Contact strip comes off a reel and must run straight and level for about 220 mm before it is fed to a cutter. The part is the floor it slides on.

Datum: the strip's line at the exit end, y back toward the reel.
- The strip is bronze, 0.3 mm thick, and stands on its lower edge along the centre line.
- Two 20 mm posts stand on that line at y = 15 and y = 208, with M6 threads in their tops. The strip's edge runs 8 mm above the post tops.
- Two side guides, 220 mm long, lie on the floor. Each reaches from 0.6 to 18 mm off the line and is held by two M4 screws from above, 10 mm off the line at y = 68 and y = 152. The screws enter 6.5 mm.
- The cutter's feed begins 2 mm past the exit.
- The strip pulls with 50 N at most and must not be scratched or snagged.
- 48 a year.

The strip slides on this floor all day, so I choose brass: it is softer than the bronze strip, runs dry and drills easily.

A flat bar 8 mm thick on the post tops brings the surface to the strip's level. It is 36 mm wide, to carry both guides fully, and 220 mm long, as long as they are.

The two M6 screws into the posts lie exactly on the strip's path. They are countersunk, so their heads end flush and the strip's edge passes over them. The four guide holes are tapped M4 right through, which leaves no blind holes to clean and more thread than the 6.5 mm of screw needs.

Between the posts the bar spans 193 mm. Even 50 N straight down at mid-span gives only 2.4 N m, about 6 MPa. The bar is sawn, drilled, countersunk and tapped, then tumbled to take off any edge that could catch the strip.

The model, in CadQuery:

```python
"""Straightening track.

The strip's line is x = 0, and its edge slides at z = 163. The exit end is at y = -127 and the reel lies toward -y: a place that the brief gives as y is at -127 - y here.
"""

import cadquery as cq

CLEARANCE = {6: 6.6}
STRIP_FLOOR = 163
TRACK_WIDTH = 36
TRACK_Y = (-347, -127)
TRACK_Z = (155, STRIP_FLOOR)
TRACK_POST_Y = -142
REEL_POST_Y = -335
POST_TOP_SCREW = 6
GUIDE_SCREW = 4

track_length = TRACK_Y[1] - TRACK_Y[0]
track_mid = (TRACK_Y[0] + TRACK_Y[1]) / 2

track = (
    cq.Workplane("XY", origin=(0, track_mid, TRACK_Z[0]))
    .rect(TRACK_WIDTH, track_length)
    .extrude(TRACK_Z[1] - TRACK_Z[0])
)

# Clearance holes with their countersinks
track = (
    track.faces(">Z")
    .workplane(origin=(0, 0, STRIP_FLOOR))
    .pushPoints([(0, TRACK_POST_Y), (0, REEL_POST_Y)])
    .cskHole(CLEARANCE[POST_TOP_SCREW], 2 * (1.12 * POST_TOP_SCREW + 0.02), 90)
)

# Tapped holes for the guides, through the track
track = (
    track.faces(">Z")
    .workplane(origin=(0, track_mid, STRIP_FLOOR))
    .rarray(2 * 10, 2 * 42, 2, 2)
    .hole(GUIDE_SCREW)
)

result = track
```
